- Reinforces the lower end of a ceiling pole that carries a camera housing.
- Pole: 70 mm across, upright.
- Plate: the pole stands on the middle of a steel plate, 140 × 120 mm, that is tilted by 36° from the horizontal about its long side.
- Four M6 screws with heads about 11 across sit in the plate on a pattern of 114 × 80; a key must reach them from above.
- Load: about 10 kg of camera, and a knock of 300 N on the housing's end, 315 from the pole's axis.
- Visible in a treatment room; painted white with the pole.
- 450 a year.

A knock twists the pole's foot with 300 × 0.315 = 95 N m. A sleeve round the pole takes this to a wider weld on the plate. For that, its upper end must be welded to the pole all round, since a loose sleeve carries nothing. A 3 mm fillet there has a throat of 2.1 and sees 95,000 / (2π × 35² × 2.1) = 6 MPa from the twist, which is little. The pole's own foot stays unwelded: a bead round it would not go into the sleeve's bore, and would hold the sleeve off the plate.

Tube of S235, 89 outside with a 9 mm wall, has a bore of 71. It slips over the pole with 0.5 all round, so no machining is needed, provided that the tube is cold-drawn and its bore held to ±0.4. Hot-rolled tube won't do: a wall 10% too thick closes the bore by 1.8, and there is only 1.0 to spare. The wall is far stronger than the load asks; it follows from the two diameters.

The lower end is sawn at 36°, so that it stands on the tilted plate all round. There the round tube leaves an oval of 89 × 110, which stays clear of the four screw heads. The upper end is sawn square, 100 above the point where the axis meets the plate. That makes the sleeve 68 long on its short side and 132 on its long one.

Two saw cuts make the part.

CAD program (build123d, mm):

```python
"""Pole socket."""

import math
from build123d import *

DRAFT = 3
POD_TILT = 33
POLE_SOCKET, POLE_BEVEL = (89, 9, 100), POD_TILT + DRAFT
STANDING = (Align.CENTER, Align.CENTER, Align.MIN)


def tan(a):
    return math.tan(math.radians(a))


def boss(d, z0, z1, at=((0, 0),), plane=Plane.XY, mode=Mode.ADD):
    """Round bosses that stand on a plane."""
    with Locations(*(plane.location * Pos(x, y, min(z0, z1)) for x, y in at)):
        Cylinder(d / 2, abs(z1 - z0), align=STANDING, mode=mode)


def bore(d, z0, z1, at=((0, 0),), plane=Plane.XY):
    boss(d, z0, z1, at, plane, Mode.SUBTRACT)


def drop_tube(d, wall, length):
    """An upright tube whose lower end is cut to stand on the tilted plate; the origin is where its axis meets the plate."""
    with BuildPart() as drop:
        boss(d, -d, length)
        bore(d - 2 * wall, -d, length)
        split(bisect_by=Plane((0, 0, 0), z_dir=(0, tan(POLE_BEVEL), 1)), keep=Keep.TOP)
    return drop.part


result = drop_tube(*POLE_SOCKET)
```
